The turret shaft of a robot arm stands in two bearings. This part holds the upper one, closes the gear chamber against water and limits the turret's swing. Heights are from the foot's top face.

- Foot: bore 46 mm across and 23 mm deep; four M3 threads on radius 31.5 mm.
- Bearing: 42 x 9 mm, from -7 to +2 mm, radial load up to 2.8 kN.
- Shaft above it: 28.4 mm across, with a 1.5 mm O-ring in a groove of 26.4 mm at +4.6 mm.
- The shaft's flange turns at +7.5 mm. A 4 mm pin hangs from it on radius 21 mm, down to +4.8 mm.
- The turret must stop 95° to each side; its drive can push with 22 N m.
- Yearly number: 40.

Bearing seat, spigot and seal bore must share one axis, so this is a turned part.

Most of the bearing's width sits inside the 46 mm spigot, whose 2 mm wall passes the 2.8 kN straight into the foot's bore. The screws hold the collar down and keep it from turning at the stops. Their heads are sunk below the top, which lies 0.5 mm under the turning flange.

The shaft's opening is 28.8 mm. It leaves the O-ring (28.8 - 26.4)/2 = 1.2 mm, a squeeze of 20 %. The joint between collar and foot has no ring, so it is closed with sealant, laid on the foot's top face round the bore before the collar is screwed down.

For the stop, an arc is milled into the top face: 4.7 mm wide, 2.5 mm deep, and long enough to let the pin travel 95° each way. At 22 N m the pin pushes with 22/0.021 = 1.05 kN on 4 x 2.2 mm, or 119 MPa. I choose 7075 so that the ends of the track do not dent.

CAD program (build123d, mm):

```python
"""Yaw collar."""

import math
from collections import namedtuple
from build123d import *

Z = Vector(0, 0, 1)
CUT = Mode.SUBTRACT


def ring(radius, angles, z=0):
    """Points on a bolt circle about Z."""
    return [(radius * math.cos(math.radians(a)), radius * math.sin(math.radians(a)), z) for a in angles]


FIT = 0.02
PRESS = 0.015
CLEAR = {2: 2.4, 2.5: 2.9, 3: 3.4, 4: 4.5, 5: 5.5, 6: 6.6}
YAW_BEARING = (25, 42, 9)
YAW_STOP, STOP_PIN_D, STOP_PIN = 95, 4, (0, 21, 20.8)  # 5 degrees past the controller's limits
FOOT_TOP = 200
COLLAR_TOP = 207
COLLAR_D = 72
COLLAR_SCREWS = ring(31.5, range(0, 360, 90), 3.5)
Bore = namedtuple("Bore", "kind at out d depth seat sink pitch")
BORES, PROFILES = [], []  # hole table and turned outlines of the pieces built so far


def at(points, out):
    """A place at each point, with Z pointing out of the work."""
    return [Plane(origin=p, z_dir=out).location for p in points]


def figure(plane, *points):
    """A closed sketch through corners (u, v), or (u, v, radius) where they are rounded."""
    with BuildSketch(plane) as sketch:
        Polygon(*[p[:2] for p in points], align=None)
        for u, v, radius in (p for p in points if len(p) > 2):
            fillet(sketch.vertices().sort_by_distance((u, v))[0], radius)
    return sketch.sketch


def level(z):
    return Plane.XY.offset(z)


def side(y):
    return Plane.XZ.offset(-y)


def turned(*points, y=0):
    """Revolves an outline of corners (r, z), or (r, z, chamfer), about Z, or off centre by y."""
    outline = []
    for before, (r, z, *edge), after in zip(points[-1:] + points[:-1], points, points[1:] + points[:1]):
        for other in (before, after) if edge else ():
            share = edge[0] / math.dist((r, z), other[:2])
            outline.append((r + (other[0] - r) * share, z + (other[1] - z) * share))
        if not edge:
            outline.append((r, z))
    PROFILES.append(outline)
    revolve(figure(side(y), *outline), Axis((0, y, 0), Z))


def sunk(kind, points, out, d, depth, outline, seat=None, sink=0, pitch=0):
    """Cuts a hole of the given outline at each point, or at each place if out is None."""
    places = points if out is None else at(points, out)
    outline = [(0, outline[0][1]), *outline] + ([(0, outline[-1][1])] if outline[-1][0] else [])
    tool = Solid.revolve(Face(Wire.make_polygon([(r, 0, z) for r, z in outline])), 360, Axis.Z)
    with Locations(*places):
        add(tool, mode=CUT)
    BORES.extend(Bore(kind, tuple(p.position), tuple(Plane(p).z_dir), d, depth, seat, sink, pitch) for p in places)


def countersink(d, sink):
    return [(sink / 2, 0.3), (sink / 2, 0), (d / 2, (d - sink) / 2)] if sink else [(d / 2, 0)]


def drilled(points, out, d, depth, seat=None, sink=0):
    """Through holes; seat is a counterbore (diameter, height) above the point, sink a countersink's diameter."""
    mouth = [(seat[0] / 2, seat[1]), (seat[0] / 2, 0), (d / 2, 0)] if seat else countersink(d, sink)
    sunk("drill", points, out, d, depth, mouth + [(d / 2, -depth)], seat, sink)


top, seat = COLLAR_TOP - FOOT_TOP, (YAW_BEARING[1] - PRESS) / 2
with BuildPart() as collar:
    turned((seat, -7, 0.4), (23 - FIT, -7, 0.5), (23 - FIT, 0), (COLLAR_D / 2, 0), (COLLAR_D / 2, top, 1), (14.4, top, 0.5), (14.4, 2.5), (19, 2.5), (19, 2), (seat, 2))
    drilled(COLLAR_SCREWS, Z, CLEAR[3], 3.5, seat=(6, 3.5))
    with BuildSketch(level(top)):  # the stop pin's track
        SlotArc(Edge.make_three_point_arc(*ring(STOP_PIN[1], (91 - YAW_STOP, 90, 89 + YAW_STOP))), STOP_PIN_D + 0.7)
    extrude(amount=-2.5, mode=CUT)

result = collar.part
```
